Design the piston body of a 50 mm bore air cylinder for 1.0 MPa. It is clamped on a 13.97 mm rod tail between two 26 mm sleeves, and strikes flat cover faces that stand 120 mm apart; the stroke must be 100 mm, +1/0. Each cover face is open inside 29 mm, and has a 2.5 mm air hole centred 20.3 mm from the axis that must stay open at the end of the stroke. The body carries a 50 x 42 x 3 seal, a 49 x 41 x 4 magnet ring read by switches outside the tube, a wear ring 47 mm inside and 4.4 mm wide, and a 14 x 1.5 O-ring on the tail. Yearly need: 1,500.

The stroke fixes the thickness. 120 less 100.5, the middle of the tolerance, leaves 19.5 mm. Three outside grooves fit into that, with lands of 1.2 to 1.8 mm.

Aluminium is light and doesn't short-circuit the magnet's field, as steel would. The body is turned in one chucking with all its grooves, so they run true to the bore; only the parted face needs a second grip.

The outside is 49.4 mm, 0.3 mm clear of the tube all round, so the wear ring carries the side load. The air holes begin 19 mm from the axis. Each face is therefore raised only up to 36 mm diameter and relieved by 0.5 mm outside that. The raised ring meets the cover over about 357 mm², or 5.5 MPa at full thrust.

The O-ring's groove, 16.4 mm across, squeezes the cord by about a fifth.

The model, in build123d:

```python
"""Piston. Its raised middle meets the covers and leaves the bypass holes open."""

from math import hypot
from build123d import *

STROKE = 100
TRAVEL = STROKE + 0.5       # cover to cover: the middle of the stroke's tolerance, +1/0
TUBE_L = 130
SPIGOT_L = 5
EDGE, LEAD = 0.3, 0.5                   # broken edge, lead-in
M14_FINE = (14, 1.5, 12.5)
PISTON_D, PISTON_RIM, PISTON_RELIEF = 49.4, 36, 0.5
PISTON_T = TUBE_L - 2 * SPIGOT_L - TRAVEL
PISTON_SEAL_GROOVE, MAGNET_GROOVE, WEAR_GROOVE = (42, 2.3, 4), (41, 7.8, 4), (47, 13.2, 4.6)
PISTON_INNER_GROOVE = (16.4, 9, 2)
TAIL_D = M14_FINE[0]


def chamfered(contour):
    """The contour's plain points, with each corner that has a chamfer cut off."""
    points = []
    for k, (d, z, *size) in enumerate(contour):
        for other in (contour[k - 1], contour[(k + 1) % len(contour)]) if size else ():
            share = size[0] / hypot((other[0] - d) / 2, other[1] - z)
            points.append((d + (other[0] - d) * share, z + (other[1] - z) * share))
        if not size:
            points.append((d, z))
    return points


def half_section(contour, plane=Plane.XY):
    """The closed contour as a sketch, ready to revolve about the plane's normal."""
    with BuildSketch(Plane(plane.origin, plane.x_dir, -plane.y_dir)) as sketch:
        with BuildLine():
            Polyline([(d / 2, z) for d, z in chamfered(contour)], close=True)
        make_face()
    return sketch.sketch


def ring_section(inner, outer, z, length):
    return half_section([(inner, z), (outer, z), (outer, z + length), (inner, z + length)])


def plain_round(d, length, chamfer_size):
    """A cylinder's contour with both ends chamfered; a negative chamfer opens a bore's mouths."""
    return [(d - 2 * chamfer_size, 0), (d, abs(chamfer_size)), (d, length - abs(chamfer_size)), (d - 2 * chamfer_size, length)]


def cut_groove(groove, surface):
    """A groove from the round face of diameter surface down to its root."""
    root, z, width = groove
    revolve(ring_section(root, surface + (1 if surface > root else -1), z, width), Axis.Z, mode=Mode.SUBTRACT)


PISTON_OUTSIDE = [(PISTON_RIM, 0), (PISTON_RIM + 1, PISTON_RELIEF), (PISTON_D, PISTON_RELIEF, EDGE),
                  (PISTON_D, PISTON_T - PISTON_RELIEF, EDGE), (PISTON_RIM + 1, PISTON_T - PISTON_RELIEF), (PISTON_RIM, PISTON_T)]
PISTON_INSIDE = plain_round(TAIL_D, PISTON_T, -LEAD)

with BuildPart() as piston:
    revolve(half_section(PISTON_OUTSIDE + PISTON_INSIDE[::-1]), Axis.Z)
    for groove in (PISTON_SEAL_GROOVE, MAGNET_GROOVE, WEAR_GROOVE):
        cut_groove(groove, PISTON_D)
    cut_groove(PISTON_INNER_GROOVE, TAIL_D)

result = piston.part
```
